- Holds an upright countershaft between two belt stages in a robot's forearm, and lets a fitter tighten the upper belt. The lower one is then tightened at its motor. 150 a year.
- Datum: top of the forearm's deck z = 0, shaft axis.
- Bearings: two of 10 × 22 × 6. The lower one's underside is at z = −34, the upper one's top at z = 4. A shaft collar, 26 mm long and Ø13, keeps them apart.
- Deck: cut out 28.2 mm wide and 32.2 mm long, the long way in the belts' direction; M4 threads at 21 mm on both sides.
- Another belt passes at z = −22 to −32, with 33 mm between the teeth of its strands.
- Belt pulls: 152 N at z = −43 one way, 56 N at z = −63 the other way.
- Adjustment along the belts: 3 mm.
- On the deck, stay within 30 mm of the axis.

The block has to stand between the strands of a passing belt and still hold Ø22 bearings. A Ø28 body leaves a 3 mm wall round them and 2.5 mm to each strand.

Both pulls act below the block, so it helps that the bearings lie far apart, one at each end of the 38 mm length. The pulls then load the lower bearing with (152 × 44 − 56 × 64) / 32 = 97 N, before the belts' pretension.

The upper seat is 6 mm deep and locates the shaft. The lower one is 6.3 mm deep, so that bearing can settle by 0.3 mm as it is fitted, and the two don't jam against the collar. Between them a Ø19 bore leaves shoulders for the outer rings.

A Ø54 flange, 4 mm thick, lies on the deck. Its two slots give the 3 mm of travel. The round shape is turned from 6061-T6 and only the slots are milled.

The model, in build123d:

```python
"""Bearing block. z = 0 is its underside, 34 mm below the top of the deck."""

from build123d import *

LEAD_IN = 0.5                               # chamfer of the outer corners; the bore's have 0.3
SLIDE, END_FLOAT = 0.02, 0.3                # a bearing's H7 seat is so much over size, and a floating one's so much deeper
CLEAR = {3: 3.4, 4: 4.5, 5: 5.5}


def both_sides(*points):
    return [(x, way * y) for x, y in points for way in (1, -1)]


MOUNT_T = 4
TENSION = 3                                 # travel in the slots
BLOCK_D, BLOCK_FLANGE, BLOCK_H, BLOCK_SLOT_Y = 28, 54, 38, 21       # countershaft block
COUNTER_BEARING = 22
COUNTER_W = 6
BLOCK_SCREWS = both_sides((0, BLOCK_SLOT_Y))


def turned(profile, mode=Mode.ADD):
    """Revolves a profile of (radius, z) about Z, into the part that is being built."""
    with BuildSketch(Plane.XZ) as section:
        Polygon(*profile, align=None)
    revolve(section.sketch, Axis.Z, mode=mode)


def stepped(*steps, bore=False, lead=LEAD_IN):
    """A turned contour through steps (diameter, from z, to z), with a lead-in on each corner that stands out."""
    corners = [(d / 2, z) for d, low, high in steps for z in (low, high)]
    way, points = (-1 if bore else 1), []
    for k, (r, z) in enumerate(corners):
        beside = k - 1 if k % 2 == 0 else k + 1
        stands_out = beside in (-1, len(corners)) or way * (r - corners[beside][0]) > lead
        eased = [(r - way * lead, z), (r, z + (lead if k % 2 == 0 else -lead))]
        points += (eased if k % 2 == 0 else eased[::-1]) if stands_out else [(r, z)]
    return points


def lathe_body(contours):
    """The solid between an outer and an inner contour, both listed from the bottom up."""
    outer, inner = contours
    turned([*outer, *(inner or [(0, outer[0][1]), (0, outer[-1][1])])[::-1]])


def slab(sketch, low, high, mode=Mode.ADD):
    """Extrudes a plan between two heights."""
    extrude(Pos(0, 0, low) * sketch, high - low, dir=(0, 0, 1), mode=mode)


def block_contours():
    return (stepped((BLOCK_D, 0, BLOCK_H - MOUNT_T), (BLOCK_FLANGE, BLOCK_H - MOUNT_T, BLOCK_H)),
            stepped((COUNTER_BEARING + SLIDE, 0, COUNTER_W + END_FLOAT), (19, COUNTER_W + END_FLOAT, BLOCK_H - COUNTER_W),
                    (COUNTER_BEARING + SLIDE, BLOCK_H - COUNTER_W, BLOCK_H), bore=True, lead=0.3))


def block_slots_plan():
    with BuildSketch() as sketch:
        with Locations(*BLOCK_SCREWS):
            SlotCenterToCenter(TENSION, CLEAR[4])
    return sketch.sketch


with BuildPart() as part:
    lathe_body(block_contours())
    slab(block_slots_plan(), BLOCK_H - MOUNT_T, BLOCK_H, Mode.SUBTRACT)

result = part.part
```
